Under the floor of a two-port transceiver cage, 28.75 mm wide, a ground contact must bridge 0.475 mm to the lower edge of the bezel's cut-out, which bears 4.4 mm behind the mouth. Two latch tongues share this space: each is 6.2 mm wide in a 6.8 mm gap, centred 7.125 mm from the cage's middle, hinged 7.2 mm behind the mouth, and swings down 8° whenever a module goes in or out. At rest the tongues rise into the ports, by 0.225 mm from 6.8 to 1.9 mm behind the mouth. The contact must not block them, and folded tabs limit it to the first 7.4 mm of the floor. We need 200,000 a year.

The latches decide this outline. I start from a bowed strip of tinned phosphor bronze foil, 0.05 mm thick and 28.5 mm wide, with a flat band at the front for spot welds. Two notches, each 6.8 mm wide and reaching 3.3 mm behind the mouth, take the band away under the tongues' moving ends.

Behind the notches the bow runs on across the latches, because the bezel needs contact there too. It crowns at 4.35 mm and stands 0.83 mm proud, so the bezel presses it in by 0.35 mm. At the notches' ends a swung tongue comes down by 3.9 x tan 8° - 0.16 = 0.39 mm. The pressed bow lies only about 0.28 mm down there, so the tongue pushes its front edge down by about 0.1 mm. The foil has room to give: 0.39 + 0.05 = 0.44 mm, and the bezel is 0.475 mm down.

A slit in the middle makes one wide bow for each port. The free rear edge lies under the tongues near their roots, where a swing of 8° still moves them down by 0.8 x tan 8° = 0.1 mm. Short slits, 4.2 mm either side of each latch's middle, let that piece of edge give way by itself.

CAD program (CadQuery, mm):

```python
"""Bottom EMI spring, drawn upside down: z runs down from the floor's underside, y back from the mouth."""

import math

import cadquery as cq

T = 0.25  # thickness of the cage's sheet
RELIEF = 0.3
PORT_W = 14.0
PITCH = PORT_W + T
PORTS = (-PITCH / 2, PITCH / 2)
LATCH_W = 6.2
LATCH_GAP = LATCH_W + 2 * RELIEF
FOIL, BOW_R, BOW_H = 0.05, 1.5, 0.95  # a bezel cut-out of 29.7 x 10.4 presses the bows in by 0.35
BAND_START, BOW_START, BOW_END = 0.3, 2.3, 6.4
CROWN = ((BOW_START + BOW_END) / 2, BOW_H)
SLIT_W, SLIT_START = 0.4, 1.4
SHORT_SLIT_X, SHORT_SLIT_START, NOTCH_END = 4.2, 5.1, 3.3

SLOPE = math.atan2(CROWN[1] - FOIL / 2, CROWN[0] - BOW_START)
MID_R, OUTER_R = BOW_R + FOIL / 2, BOW_R + FOIL


def foot(r, angle):
    """A point on the bend from the band into the bow."""
    y = BOW_START - MID_R * math.tan(SLOPE / 2)
    z = FOIL / 2 + MID_R
    return y + r * math.sin(angle), z - r * math.cos(angle)


def crown(r, angle):
    """A point on the bend at the top of the bow."""
    z = CROWN[1] - MID_R / math.cos(SLOPE)
    return CROWN[0] + r * math.sin(angle), z + r * math.cos(angle)


# The free end is square to the sloping foil
end_y, end_z = FOIL / 2 * math.sin(SLOPE), FOIL / 2 * math.cos(SLOPE)

# A band on z = 0 with a bow behind it
spring = (
    cq.Workplane("YZ")
    .moveTo(BAND_START, 0)
    .lineTo(*foot(OUTER_R, 0))
    .threePointArc(foot(OUTER_R, SLOPE / 2), foot(OUTER_R, SLOPE))
    .lineTo(*crown(BOW_R, -SLOPE))
    .threePointArc(crown(BOW_R, 0), crown(BOW_R, SLOPE))
    .lineTo(BOW_END - end_y, FOIL / 2 - end_z)
    .lineTo(BOW_END + end_y, FOIL / 2 + end_z)
    .lineTo(*crown(OUTER_R, SLOPE))
    .threePointArc(crown(OUTER_R, 0), crown(OUTER_R, -SLOPE))
    .lineTo(*foot(BOW_R, SLOPE))
    .threePointArc(foot(BOW_R, SLOPE / 2), foot(BOW_R, 0))
    .lineTo(BAND_START, FOIL)
    .close()
    .extrude(PITCH, both=True)
)

long_slit = (
    cq.Workplane("XY")
    .center(0, BOW_END)
    .slot2D(2 * (BOW_END - SLIT_START), SLIT_W, 90)
    .extrude(BOW_H, both=True)
)
short_slits = (
    cq.Workplane("XY")
    .pushPoints([(x + s * SHORT_SLIT_X, BOW_END) for x in PORTS for s in (-1, 1)])
    .slot2D(2 * (BOW_END - SHORT_SLIT_START), SLIT_W, 90)
    .extrude(BOW_H, both=True)
)
notches = (
    cq.Workplane("XY")
    .pushPoints([(x, NOTCH_END / 2) for x in PORTS])
    .rect(LATCH_GAP, NOTCH_END)
    .extrude(BOW_H, both=True)
)

result = spring.cut(long_slit).cut(short_slits).cut(notches)
```
